- Middle of a small servo motor's frame: holds the stator, joins the two end shields and keeps all three on one axis.
- Datum: front end face. Angles run anticlockwise from the right, seen from the front.
- Stator stack: 46.1 mm across, from 11 to 54.75 mm. An ear behind it, 3.8 mm across, 20.9 mm out at 10°, sets its angle; the plate carrying the ear is 43.8 mm across.
- Shield pilots: 45.95 mm, entering 3.7 mm in front and 3 mm at the rear face, at 62.5 mm.
- Shield screws: front M3, 25.5 mm out at 57° and every 90°, entering 7.7 mm; rear M2.5, 25.2 mm out at 33, 147, 213 and 327°, entering 5.5 mm. A 2 mm dowel each end, 25.5 mm out at 123°.
- Four M5 mounting screws on a 63 circle at 45° pass outside; heads 8.5 mm, fitted from behind.
- Holds 2.8 Nm up to 150 °C, in splashes.
- 3,000 a year.

The outside is the same all along, but for the scallops and the corners turned down to 56.6 mm over the front 27 mm, so I saw it from a 6063-T6 extrusion, 50 mm square with corners on a 60 circle and two shallow grooves in both the left and the right side. One 46 mm bore takes the stack and both pilots and is cut in one chucking, which keeps them coaxial.

The 0.1 mm interference holds the stator with no screws. If the stack did not yield at all, an even wall would see 69,000 × 0.1 / 46 = 150 MPa. This wall runs from 2 mm at the flats to 7 mm at the corners, and the same pull goes all round, so it stretches like an even one of 3.6 mm and the flats would see 150 × 3.6 / 2 = 270 MPa. The stack's yoke, 2.65 mm of steel, takes up about a third of the interference, which leaves some 180 MPa, just over the 170 MPa that 6063-T6 guarantees. The flats may thus yield by a few thousandths of a millimetre. At 150 °C the aluminium outgrows the steel by another 0.07 mm, and the 0.02 mm left still presses with 3 MPa: 3 × 6,300 mm² × 0.1 friction × 23 mm = 43 Nm, against 2.8 Nm. A shoulder, 44.4 mm in its bore, stops the stack at 54.75 mm, and a 4 mm notch in it takes the ear.

Scallops of 6 mm radius clear the M5 heads and still leave 2.5 mm to the bore. They come within 0.9 mm of the front M3 threads, so those holes are drilled in a fixed position to the scallops.

The part in FreeCAD (millimetres):

```python
"""Stator housing. Its front end face lies at y = 0; the stations (_Y) count from the motor's mounting face, 5.5 in front of that."""

from math import cos, radians, sin, tan
import FreeCAD as App
import Part
from FreeCAD import Vector

EDGE = 0.3
PITCH = {2.5: 0.45, 3: 0.5, 5: 0.8}
TAP_DRILL = {2.5: 2.05, 3: 2.5}
DRILL_POINT = 140
FLANGE_T = 5.5
MOUNT_PCD = 63
MOUNT_ANGLES = [45 + 90 * k for k in range(4)]
SCREW_ANGLES = [57 + 90 * k for k in range(4)]
FRONT_SCREW_R = 25.5
FRONT_SCREW_L = 10
FRONT_SCREW_Y = 3.2
BORE_D = 46
DOWEL_D, DOWEL_L, DOWEL_OUT = 2, 6, 2
DOWEL_R, DOWEL_ANGLE = 25.5, 123
BODY = 50
BODY_CORNER_D = 60
BODY_END_Y = 68
BODY_L = BODY_END_Y - FLANGE_T
GROOVE_Z, GROOVE_W, GROOVE_DEPTH, GROOVE_R = 9.7, 3.6, 0.8, 0.4
RELIEF_D, RELIEF_Y, RELIEF_END_Y = 56.6, 32.6, 36.2
SCALLOP_D, SCALLOP_Y, SCALLOP_END_Y, SCALLOP_RISE = 12, 21, 27.5, 1.9
STOP_D, STOP_L, STOP_RAMP = 44.4, 1.5, 2.4  # the stator's shoulder
NOTCH_D = 4
NOTCH_R = 20.9
NOTCH_OVER = 0.2
TEETH = 9
TOOTH_ANGLES = [10 + 360 / TEETH * k for k in range(TEETH)]
STACK_Y = 16.5
STACK_L = 43.75  # stacked to this length within 0.2; a sheet more or less makes up for the strip's tolerance
STACK_END_Y = STACK_Y + STACK_L
REAR_SCREW_ANGLES = (33, 147, 213, 327)
REAR_SCREW_R = 25.2
REAR_SCREW_L = 25
REAR_SCREW_Y = 87.5

ORIGIN = Vector(0, 0, 0)
X_AXIS, Y_AXIS, Z_AXIS = Vector(1, 0, 0), Vector(0, 1, 0), Vector(0, 0, 1)


def polar(r, angle):
    return r * cos(radians(angle)), r * sin(radians(angle))


def slope(angle):
    return tan(radians(angle))


def half_section(points):
    """A closed outline of (radius, length) points, to be revolved about Y."""
    corners = [Vector(r, y, 0) for r, y in points]
    return Part.Face(Part.makePolygon(corners + corners[:1]))


def upright_section(points):
    """The same, of (radius, height) points, to be revolved about Z."""
    corners = [Vector(r, 0, z) for r, z in points]
    return Part.Face(Part.makePolygon(corners + corners[:1]))


def cut_square(width, corner_d, length):
    """A square bar along y whose corners lie on a circle."""
    bar = Part.makeBox(width, length, width, Vector(-width / 2, 0, -width / 2))
    return bar.common(Part.makeCylinder(corner_d / 2, length, ORIGIN, Y_AXIS))


def tapped_depths(d, engaged):
    """Thread depth and full-diameter drill depth for a screw that goes in so far."""
    thread = round(engaged + 1.5 * PITCH[d] + 0.1, 1)
    return thread, round(thread + 1.5 * PITCH[d] + 0.1, 1)


def blind_hole(d, depth):
    """A drilled hole with its point, going down from the origin."""
    section = upright_section([(0, 0), (d / 2, 0), (d / 2, -depth), (0, -depth - d / 2 / slope(DRILL_POINT / 2))])
    return section.revolve(ORIGIN, Z_AXIS, 360)


def tapped_hole(d, engaged):
    thread, drilled = tapped_depths(d, engaged)
    core = TAP_DRILL[d] / 2
    section = upright_section([(0, 0), (d / 2, 0), (d / 2, -thread), (core, -thread), (core, -drilled), (0, -drilled - core / slope(DRILL_POINT / 2))])
    return section.revolve(ORIGIN, Z_AXIS, 360)


def facing_front(y, r, angle):
    """A place on a face that looks toward the shaft end; its z points out of that face."""
    x, z = polar(r, angle)
    return App.Placement(Vector(x, y, z), App.Rotation(X_AXIS, 90))


def facing_rear(y, r, angle):
    x, z = polar(r, angle)
    return App.Placement(Vector(x, y, z), App.Rotation(X_AXIS, -90))


FRONT_ENGAGED = FRONT_SCREW_Y + FRONT_SCREW_L - FLANGE_T
REAR_ENGAGED = BODY_END_Y - (REAR_SCREW_Y - REAR_SCREW_L)
DOWEL_DEPTH = DOWEL_L - DOWEL_OUT
DOWEL_HOLE_DEPTH = DOWEL_DEPTH + 0.5


def body():
    """The extrusion, with two grooves in the left side and two in the right."""
    bar = cut_square(BODY, BODY_CORNER_D, BODY_L)
    for x in (-BODY / 2, BODY / 2):
        for z in (-GROOVE_Z, GROOVE_Z):
            groove = Part.makeBox(2 * GROOVE_DEPTH, BODY_L, GROOVE_W, Vector(x - GROOVE_DEPTH, 0, z - GROOVE_W / 2))
            groove = groove.makeFillet(GROOVE_R, [e for e in groove.Edges if e.Length > BODY_L / 2])
            bar = bar.cut(groove)
    return bar


def scallop():
    """Room for a mounting bolt's head and key, with a long run-out; it runs along y, out on +x."""
    r = SCALLOP_D / 2
    knee = Vector(MOUNT_PCD / 2, SCALLOP_Y - FLANGE_T, 0)
    end = Vector(MOUNT_PCD / 2 + SCALLOP_RISE, SCALLOP_END_Y - FLANGE_T, 0)
    straight = Part.makeCylinder(r, knee.y + 1, Vector(knee.x, -1, 0), Y_AXIS)
    run_out = Part.makeCylinder(r, (end - knee).Length, knee, end - knee)
    room = straight.fuse(run_out).removeSplitter()
    return room.fuse([Part.makeSphere(r, knee), Part.makeSphere(r, end)]).removeSplitter()


bore, stop = BORE_D / 2, STACK_END_Y - FLANGE_T
housing = body()

# Turned relief behind the flange
rise = (BODY_CORNER_D - RELIEF_D) / 2
relief = half_section([(RELIEF_D / 2, 0), (RELIEF_D / 2 + 2 * rise, 0), (RELIEF_D / 2 + 2 * rise, 2 * RELIEF_END_Y - RELIEF_Y - FLANGE_T), (RELIEF_D / 2, RELIEF_Y - FLANGE_T)])
housing = housing.cut(relief.revolve(ORIGIN, Y_AXIS, 360))

room = scallop()
for a in MOUNT_ANGLES:
    housing = housing.cut(room.rotated(ORIGIN, Y_AXIS, -a))

# Bore for the stator and both pilots
inside = half_section([(0, 0), (bore + EDGE, 0), (bore, EDGE), (bore, stop), (STOP_D / 2, stop), (STOP_D / 2, stop + STOP_L), (bore, stop + STOP_L + STOP_RAMP),
                       (bore, BODY_L - EDGE), (bore + EDGE, BODY_L), (0, BODY_L)])
housing = housing.cut(inside.revolve(ORIGIN, Y_AXIS, 360))

x, z = polar(NOTCH_R, TOOTH_ANGLES[0])
housing = housing.cut(Part.makeCylinder(NOTCH_D / 2, BODY_L, Vector(x, stop - NOTCH_OVER, z), Y_AXIS))

front_hole = tapped_hole(3, FRONT_ENGAGED)
for a in SCREW_ANGLES:
    housing = housing.cut(front_hole.transformed(facing_front(0, FRONT_SCREW_R, a).toMatrix()))

rear_hole = tapped_hole(2.5, REAR_ENGAGED)
for a in REAR_SCREW_ANGLES:
    housing = housing.cut(rear_hole.transformed(facing_rear(BODY_L, REAR_SCREW_R, a).toMatrix()))

dowel_hole = blind_hole(DOWEL_D, DOWEL_HOLE_DEPTH)
for place in (facing_front(0, DOWEL_R, DOWEL_ANGLE), facing_rear(BODY_L, DOWEL_R, DOWEL_ANGLE)):
    housing = housing.cut(dowel_hole.transformed(place.toMatrix()))

result = housing.removeSplitter()
Part.show(result)
```
